- Swivelling fork of the front caster on a robot vacuum. It turns endlessly in dust and hair.
- Datum: the swivel axis and the floor of the chassis well, which is the thrust face. Distances run down from there.
- Well: 44.6 mm across, 22 mm deep. The room's floor is at 32 mm.
- Stem: steel, 4 mm, fixed in this part. Its head, 7 x 1.4 mm, bears up against this part at 6 mm.
- Roller: 23 mm across, 22.6 mm wide, on a loose steel pin 2 x 30 mm. The pin's axis is 20.5 mm down and trails the swivel by 6.5 mm.
- Owners pull roller and pin out by hand to remove hair.
- Load: at worst the robot's whole weight, 27 N, on the roller.
- It must ride over small edges without catching.
- 50,000 a year.

Acetal suits both jobs here: it slides on the chassis without a washer, and it springs enough for a snap fit. The body is a dome 42 mm across, at least 1.1 mm clear of the well all round. Its lower edge is rounded at 10 mm, so it rides up on small edges, and it ends 4.7 mm above the floor.

A neck about 9 mm across stands on the well's floor. It gives the stem 6 mm of bore at 3.96 mm, a press fit.

The roller's pocket leaves 0.5 mm at each side. The pin lies in two notches that open downward, so the robot's weight seats it. Short nibs beside the roller narrow each notch to 1.9 mm, and the 2 mm pin clicks past them by thumb. At 27 N each seat sees 13.5 / (2 x 3) = 2.3 MPa. Everything opens along the mould's draw, and the nibs strip off the steel.

Each notch reaches 15.5 mm from the middle, which gives the pin 31 mm. ISO 2338 lets a 30 mm pin be 30.5 mm long, and notches that end 30.4 mm apart would be 0.1 mm too short for the longest. The shortest, 29.5 mm, still lies 2 mm deep in one seat when it slides to the end of the other, and that seat then sees 13.5 / (2 x 2) = 3.4 MPa.

The model, in OpenSCAD:

```openscad
// Caster body. The swivel axis is x = y = 0 and the well's floor is z = 48; z runs down, and the roller trails toward -y.

$fn = 128;
eps = 0.01;

DRAFT = 0.6;
TIGHT = 0.04;
PIN_D = 2;
CASTER_D = 42;
CASTER_TRAIL = 6.5;
CASTER_ROLLER_D = 23;
CASTER_ROLLER_W = 22.6;
CASTER_AXLE_Z = 68.5;
CASTER_WELL_Z = 48;
CASTER_FLOOR_Z = 54;
// the pin clicks past short nibs beside the roller, in notches that are clear beyond them and take pins up to 30.5 long
CASTER_NECK = 1.9;
CASTER_NIB = 1.2;
CASTER_NOTCH_X = 15.5;
STEM_D = 4;

r = CASTER_D / 2;
half = CASTER_ROLLER_W / 2 + 0.5;
top = CASTER_AXLE_Z + 6.8;
front = CASTER_ROLLER_D / 2 - CASTER_TRAIL + 1;
bed = PIN_D + 0.04;

module rect(x0, y0, x1, y1) {
    translate([x0, y0]) square([x1 - x0, y1 - y0]);
}

// A convex sketch at z0, extruded up to z1. It widens on the way by the draft.
module prism(z0, z1, draft = DRAFT) {
    hull() {
        translate([0, 0, z0]) linear_extrude(eps) children();
        translate([0, 0, z1]) linear_extrude(eps)
            offset(delta = (z1 - z0) * tan(draft)) children();
    }
}

// A sketch of (y, z), extruded from x0 to x1.
module along_x(x0, x1) {
    translate([x0, 0, 0]) rotate([90, 0, 90]) linear_extrude(x1 - x0) children();
}

// The outer shape, set in by t, with a rounded rim.
module dome(t) {
    z0 = CASTER_FLOOR_Z - 2 - t;
    z1 = top - t;
    round_r = 10 - t;
    lean = atan(0.4 / (z1 - z0));
    cz = z1 - round_r;
    cx = r - t - (cz - z0) * tan(lean) - round_r / cos(lean);
    steps = 32;
    rotate_extrude()
        polygon([
            [0, z0],
            [r - t, z0],
            for (i = [0 : steps])
                let (a = lean + (90 - lean) * i / steps)
                    [cx + round_r * cos(a), cz + round_r * sin(a)],
            [0, z1]
        ]);
}

module pocket() {
    intersection() {
        rect(-half, -r - 1, half, r);
        translate([0, front + 0.8 - 24]) circle(24);
    }
}

module notch(neck) {
    translate([-CASTER_TRAIL, CASTER_AXLE_Z]) {
        circle(d = bed);
        polygon([
            [neck / 2, 0], [neck / 2, 1.2], [1.3, 3], [1.5, 9],
            [-1.5, 9], [-1.3, 3], [-neck / 2, 1.2], [-neck / 2, 0]
        ]);
    }
}

module hollow() {
    difference() {
        dome(1.8);
        prism(48, 80) offset(r = 1.8) pocket();
        prism(48, 80) rect(-r, -r, r, -11.5);
        prism(CASTER_AXLE_Z - 2.8, 80) rect(-r, -12, r, 2.6 - CASTER_TRAIL);
    }
}

module stem_boss() {
    height = CASTER_FLOOR_Z - 1 - CASTER_WELL_Z;
    boss_r = (STEM_D + 5) / 2;
    translate([0, 0, CASTER_WELL_Z])
        cylinder(h = height, r1 = boss_r - height * tan(DRAFT), r2 = boss_r);
}

module body() {
    difference() {
        union() {
            difference() {
                dome(0);
                hollow();
            }
            stem_boss();
        }
        prism(CASTER_FLOOR_Z, 80)
            intersection() {
                pocket();
                circle(r - 2);
            }
        prism(CASTER_AXLE_Z - 5, 80) rect(-half - 0.15, -r - 1, half + 0.15, -8);
        along_x(-CASTER_NOTCH_X, CASTER_NOTCH_X) notch(CASTER_NECK);
        translate([0, 0, 40]) cylinder(h = 20, d = STEM_D - TIGHT);
        for (side = [0, 1])
            mirror([side, 0, 0])
                along_x(half + CASTER_NIB, CASTER_NOTCH_X) notch(bed);
    }
}

body();
```
